This box joins a robot's harness to its cabinet leads. Millimetres: x rearward from the base's rear flange, y across, z from the floor.

- Flange: six M8 threads, y ±174, z 60/125/190; opening y ±148, z 40–202.
- Cable frame inside the front: centre z 69.5, four M5 at ±153/±13, passage 284 × 30.
- Rear connector plate: 482 × 212, centre z 136, eight M5 at y ±74/±222, ±97 high.
- Lid: 3 mm sheet, twelve M5: at x 247, y ±78/±232; x 131, y ±232; x 10, y ±84/±232; x −20, y ±58.
- Terminals: 70 × 200 × 58; rail screws M5 at x 131, y −20 and 200.
- Earth terminal: M6 on the floor at x 220, y 170.
- Seven 16 mm buttons through the −y side: pitch 24, centre x 129, z 195. Guard: two M4, ±66, 36.5 below. Board: 196 × 90, centre 12 below, M3 spacers at (±90, 38), (±90, −24), (±36, −5).

Room: x −40 to 300, y ±280, z up to 280; ahead of the flange, only above z 221. Coolant splashes it. Fitters work from above. 40 yearly.

The box must hold threads on five sides, keep coolant out and open wide from above. I make it one A356 sand casting: 40 a year pays for a pattern, and there are no welds to leak. Only the lid and rear faces are milled, because gaskets seal there. The front face stays as cast and has no gasket, so coolant could run down the joint and through the six 9 mm holes of the M8 screws to the terminals. I therefore have that face bedded in sealant before the box is screwed on, with a ring of it round each hole. Whoever takes the box off cleans the joint and beds it anew.

The body is 257 long, 486 wide at the rear and 495 at the front, and 239 mm high. The front wall is 10 mm, for the M8 screws and the cable frame's threads. The button side is 14 mm, since guard and board both screw to it. The far side is 8 mm. Square walls 257 mm long would tear the sand, so the pattern needs 1° of draft. Given to every side, that would grow each by 4.5 mm toward the front, tilt the guard and the board, and slope the floor, where the vents snap in under 9 mm. So the pattern is drawn out forward with a lean of 1° toward the far side and the lid: the button side and the floor clear the sand and yet stay square. The far side and the top take 2° instead, and grow 9 mm toward the front. The core follows the far side, and the top's growth is milled off. The lid stays square, so a ledge up to 9 mm wide lies outside its gasket. The front face stays flat. The ribs beside the nose stand 13 mm ahead of that face and would trap the sand between, so the core under the nose fills those gaps too, and shapes the sides of nose and ribs.

The top turns inward as a lip 20 mm wide, up to 28 on the far side, and 16 mm thick. Its M5 lid holes are drilled 14 mm deep, so they stay blind and coolant cannot follow a thread inside. Other holes do break through: the rear ones are drilled 17 mm deep in a 12 mm wall, and those for guard and board pierce the 14 mm side. I have their screws set in sealant, in the thread and under the head, and anew each time they come out. The buttons' seven 17 mm holes pierce that side too; the guard presses a gasket round them. A short nose reaches 33 mm over the base's roof and is cored out from below.

The rear opening, 416 × 172 mm, clears both connectors. Cast posts lift the rail 7 mm off the floor, and four 12 mm holes there take vents.

The part in build123d (millimetres):

```python
"""Connection box. Here x runs forward and the base's rear flange lies at x = -414, so the brief's x is -414 - x; y and z are the brief's."""

import math
from collections import namedtuple
from functools import cache
from build123d import *

LIGHT_STOCK = 2.5  # on aluminium castings
LEAD_IN = 1
PITCH = {3: 0.5, 4: 0.7, 5: 0.8, 6: 1, 8: 1.25, 10: 1.5, 12: 1.75, 16: 2, 20: 2.5}
FINE_PITCH = 1.5  # of plugs, glands and couplings
CORE_DRILL = {3: 2.5, 4: 3.3, 5: 4.2, 6: 5, 8: 6.8, 10: 8.5, 12: 10.2, 16: 14, 20: 17.5}
CLEARANCE = {3: 3.4, 4: 4.5, 5: 5.5, 6: 6.6, 8: 9, 10: 11, 12: 13.5, 16: 17.5, 20: 21, 24: 26}
SUNK_HEAD = 2.24  # ISO 10642: head over thread
TUNNEL_X = -414
TUNNEL_BOLTS = [(y, z) for y in (-174, 174) for z in (60, 125, 190)]
BOX_REAR, BOX_FRONT, BOX_HALF, BOX_BOTTOM, BOX_TOP, BOX_WALL, BOX_LIP = -671, TUNNEL_X, 243, 17, 256, 8, 20
BOX_NOSE = (-381, 71, 225)  # front, half width, underside
BOX_DRAFT = 2  # of the far side and the top: the pattern is drawn forward, leaning 1 degree toward them, so the button side and the floor stay square
NOSE_ROOF = 17  # the nose is cored out from below
NOSE_RIB = (20, 120, 250)  # width, y of its foot, z of its top
BOX_MOUTH = (208, 50, 222)
LID_HOLES = [*((BOX_REAR + 10, y) for y in (-232, -78, 78, 232)), *((x, y) for x in (-545, BOX_FRONT - 10) for y in (-232, 232)), *((x, y) for x in (BOX_FRONT - 10,) for y in (-84, 84)), (-394, -58), (-394, 58)]
REAR_PLATE_Z = 136
REAR_HOLES = [(x, y) for x in (-222, -74, 74, 222) for y in (-97, 97)]
WINDOW_AT = (-543, 195)
FRAME_HOLES = [(-66, -36.5), (66, -36.5)]
BUTTON_D, BUTTON_PITCH, BUTTONS = 16, 24, 7
BOARD_DROP = 12
BOARD_HOLES = [(side * x, y) for x, y in ((90, 38), (90, -24), (36, -5)) for side in (-1, 1)]  # screwed from outside, behind the guard
TERMINALS_AT, TERMINALS, EARTH_AT = (-545, 90), (70, 200, 58), (-634, 170)
RAIL = (35, 7.5)
VENTS, VENT_D = [(x, y) for x in (-625, -465) for y in (-205, 205)], 12  # the mill's clamps pass here too
ENTRY_OPENING = (284, 30)
ENTRY_HOLES = [(x, y) for x in (-153, 153) for y in (-13, 13)]


def up(z, x=0, y=0):
    return Plane((x, y, z), (1, 0, 0), (0, 0, 1))


def down(z, x=0, y=0):
    return Plane((x, y, z), (1, 0, 0), (0, 0, -1))


def near(y, x=0, z=0):
    return Plane((x, y, z), (1, 0, 0), (0, -1, 0))


def front(x, y=0, z=0):
    return Plane((x, y, z), (0, 1, 0), (1, 0, 0))


def rear(x, y=0, z=0):
    return Plane((x, y, z), (0, -1, 0), (-1, 0, 0))


def moved(plane, x=0, y=0, z=0, turn=0):
    return Plane(plane.location * Pos(x, y, z) * Rot(0, 0, turn))


def flipped(plane):
    return Plane(plane.origin, plane.x_dir, -plane.z_dir)


def spots(plane, points):
    return [moved(plane, x, y) for x, y in points]


def outline(plane, points, radius=0):
    with BuildSketch(plane) as sketch:
        area = sum(a[0] * b[1] - b[0] * a[1] for a, b in zip(points, points[1:] + points[:1]))
        Polygon(*(points if area > 0 else points[::-1]), align=None)
        if radius:
            fillet(sketch.vertices(), radius)
    return sketch.sketch


def rectangle(x0, x1, y0, y1):
    return [(x0, y0), (x1, y0), (x1, y1), (x0, y1)]


def centred(length, width):
    return rectangle(-length / 2, length / 2, -width / 2, width / 2)


def prism(plane, points, height, radius=0, taper=0, mode=Mode.ADD):
    return extrude(outline(plane, points, radius), height, dir=plane.z_dir, taper=taper, mode=mode)


def block(plane, length, width, height, radius=0, taper=0, mode=Mode.ADD):
    return prism(plane, centred(length, width), height, radius, taper, mode)


def turned(plane, profile, mode=Mode.ADD):
    """A profile of (radius, height) turned about the plane's normal."""
    return revolve(outline(Plane(plane.origin, plane.x_dir, -plane.y_dir), profile), Axis(plane.origin, plane.z_dir), mode=mode)


def rod(plane, d, start, end, taper=0, bore=0, mode=Mode.ADD):
    narrowing = abs(end - start) * math.tan(math.radians(taper))
    return turned(plane, [(bore / 2, start), (d / 2, start), (d / 2 - narrowing, end), (bore / 2, end)], mode)


Hole = namedtuple("Hole", "plane d depth kind sink sink_depth pitch", defaults=("clear", 0, 0, 0))
Flat = namedtuple("Flat", "plane points height")


def tapped(planes, d, engaged, fine=False):
    pitch = FINE_PITCH if fine else PITCH[d]
    return [Hole(p, d, engaged + math.ceil(2 * pitch), "tap", pitch=pitch) for p in planes]


def cleared(planes, d, depth, sink=0, sink_depth=0):
    return [Hole(p, CLEARANCE[d], depth, "clear", sink, sink_depth) for p in planes]


def pilot_depth(hole):
    return hole.depth + math.ceil(2 * hole.pitch)


def core_drill(hole):
    return CORE_DRILL[hole.d] if hole.pitch == PITCH[hole.d] else hole.d - hole.pitch


def hole_profile(hole):
    r = hole.d / 2
    if hole.kind == "tap":
        core = core_drill(hole) / 2
        return [(r, 0), (r, -hole.depth), (core, -hole.depth), (core, -pilot_depth(hole))]
    if hole.sink_depth:
        return [(hole.sink / 2, 0), (hole.sink / 2, -hole.sink_depth), (r, -hole.sink_depth), (r, -hole.depth)]
    if hole.sink:
        return [(hole.sink / 2, 0), (r, r - hole.sink / 2), (r, -hole.depth)]
    return [(r, 0), (r, -hole.depth)]


@cache
def hole_tool(profile):
    with BuildPart() as tool:
        turned(Plane.XY, [(0, 0.5), (profile[0][0], 0.5), *profile[profile[0][0] == profile[1][0]:], (0, profile[-1][1])])
    return tool.part.solid()


def drill(holes):
    add([hole_tool(tuple(hole_profile(h))).moved(h.plane.location) for h in holes], mode=Mode.SUBTRACT)


def seat_room(seat):
    with BuildPart() as room:
        if isinstance(seat, Flat):
            prism(seat.plane, seat.points, seat.height)
        else:
            r, inner = seat.d / 2, seat.island / 2
            wall = [(r, seat.height - LEAD_IN), (r + LEAD_IN, seat.height)] if seat.fit else [(r, seat.height)]
            turned(seat.plane, [(inner, 0), (r, 0), *wall, (inner, seat.height)])
    return room.part


def machine(seats):
    add([seat_room(s) for s in seats], mode=Mode.SUBTRACT)


def box_growth(x):
    """How far the draft has brought out the far side and the top at x."""
    return (x - BOX_REAR) * math.tan(math.radians(BOX_DRAFT))


LID_SEAT = up(BOX_TOP)
REAR_SEAT = rear(BOX_REAR, 0, REAR_PLATE_Z)
WINDOW_SEAT = near(-BOX_HALF, *WINDOW_AT)
BUTTON_X = [BUTTON_PITCH * (k - BUTTONS // 2) for k in range(BUTTONS)]
PANEL_WALL = 14
BOARD_SCREWS = spots(moved(WINDOW_SEAT, y=-BOARD_DROP), BOARD_HOLES)
BOX_FLOOR = BOX_BOTTOM + 9
TERMINAL_SEAT, EARTH_SEAT = up(BOX_FLOOR + 7, *TERMINALS_AT), up(BOX_FLOOR + 7, *EARTH_AT)
TERMINAL_HOLES = [(0, -TERMINALS[1] / 2 - 10), (0, TERMINALS[1] / 2 + 10)]
BOX_FRONT_WALL = 10
TERMINAL_Z = TERMINAL_SEAT.origin.Z + RAIL[1] + TERMINALS[2] / 2
ENTRY_SEAT = rear(BOX_FRONT - BOX_FRONT_WALL, 0, TERMINAL_Z)
BOX_TOP_SEATS = [Flat(LID_SEAT, rectangle(BOX_REAR - 10, BOX_NOSE[0] + 10, -BOX_HALF - 10, BOX_HALF + 10), LIGHT_STOCK + box_growth(BOX_FRONT) + 1)]
BOX_REAR_SEATS = [Flat(REAR_SEAT, centred(2 * BOX_HALF + 20, 280), LIGHT_STOCK + 1)]
BOX_HOLES = [
    *tapped(spots(LID_SEAT, LID_HOLES), 5, 10),
    *tapped(spots(REAR_SEAT, REAR_HOLES), 5, 13),  # these, the guard's and the board's break through: their screws are set in sealant
    *cleared([front(BOX_FRONT, y, z) for y, z in TUNNEL_BOLTS], 8, BOX_FRONT_WALL + 1),  # the face round them is bedded in sealant
    *(Hole(p, BUTTON_D + 1, PANEL_WALL + 1) for p in spots(WINDOW_SEAT, [(x, 0) for x in BUTTON_X])),
    *tapped(spots(WINDOW_SEAT, FRAME_HOLES), 4, 15),
    *cleared(BOARD_SCREWS, 3, PANEL_WALL + 1, SUNK_HEAD * 3 + 0.4),
    *tapped(spots(TERMINAL_SEAT, TERMINAL_HOLES), 5, 7),
    *tapped([EARTH_SEAT], 6, 8),
    *tapped(spots(front(BOX_FRONT, 0, TERMINAL_Z), ENTRY_HOLES), 5, BOX_FRONT_WALL),
]


@cache
def box_casting():
    nose, nose_half, nose_z = BOX_NOSE
    top, back = BOX_TOP + LIGHT_STOCK, BOX_REAR - LIGHT_STOCK
    with BuildPart() as casting:
        prism(up(BOX_BOTTOM), [(back, -BOX_HALF), (BOX_FRONT, -BOX_HALF), *((x, BOX_HALF + box_growth(x)) for x in (BOX_FRONT, back))], 300)
        prism(near(300), [*((x, top + box_growth(x)) for x in (back - 10, BOX_FRONT + 10)), (BOX_FRONT + 10, 400), (back - 10, 400)], 600, mode=Mode.SUBTRACT)
        fillet(casting.edges().filter_by(Axis.Z), 5)
        prism(near(nose_half), rectangle(BOX_FRONT - 5, nose, nose_z, top), 2 * nose_half)
        width, foot, rib_top = NOSE_RIB
        prism(rear(nose), [(-foot, nose_z), (foot, nose_z), (foot, nose_z + 4), (nose_half, rib_top), (-nose_half, rib_top), (-foot, nose_z + 4)], width)
        prism(down(BOX_TOP - NOSE_ROOF), rectangle(BOX_FRONT + 1, nose - BOX_WALL, BOX_WALL - nose_half, nose_half - BOX_WALL), BOX_TOP - NOSE_ROOF - nose_z, 4, mode=Mode.SUBTRACT)
        core_rear, core_front, core_side = BOX_REAR + 12, BOX_FRONT - BOX_FRONT_WALL, PANEL_WALL - BOX_HALF
        prism(up(BOX_FLOOR), [(core_rear, core_side), (core_front, core_side), *((x, BOX_HALF - BOX_WALL + box_growth(x)) for x in (core_front, core_rear))], BOX_TOP - 16 - BOX_FLOOR, 8, mode=Mode.SUBTRACT)
        prism(up(BOX_TOP - 30), rectangle(BOX_REAR + BOX_LIP, BOX_FRONT - BOX_LIP, BOX_LIP - BOX_HALF, BOX_HALF - BOX_LIP), 50, 12, mode=Mode.SUBTRACT)
        prism(front(back - 1), rectangle(-BOX_MOUTH[0], BOX_MOUTH[0], *BOX_MOUTH[1:]), 30, 12, mode=Mode.SUBTRACT)
        block(flipped(ENTRY_SEAT), *ENTRY_OPENING, BOX_FRONT_WALL + 1, 8, mode=Mode.SUBTRACT)
        for seat in (*spots(TERMINAL_SEAT, TERMINAL_HOLES), EARTH_SEAT):
            rod(seat, 28, -8, 0)
        for seat in spots(up(0), VENTS):
            rod(seat, VENT_D, 0, BOX_FLOOR + 1, mode=Mode.SUBTRACT)
    return casting.part


@cache
def make_box():
    with BuildPart() as box:
        add(box_casting())
        machine(BOX_TOP_SEATS + BOX_REAR_SEATS)
        drill(BOX_HOLES)
    return box.part


result = make_box()
```
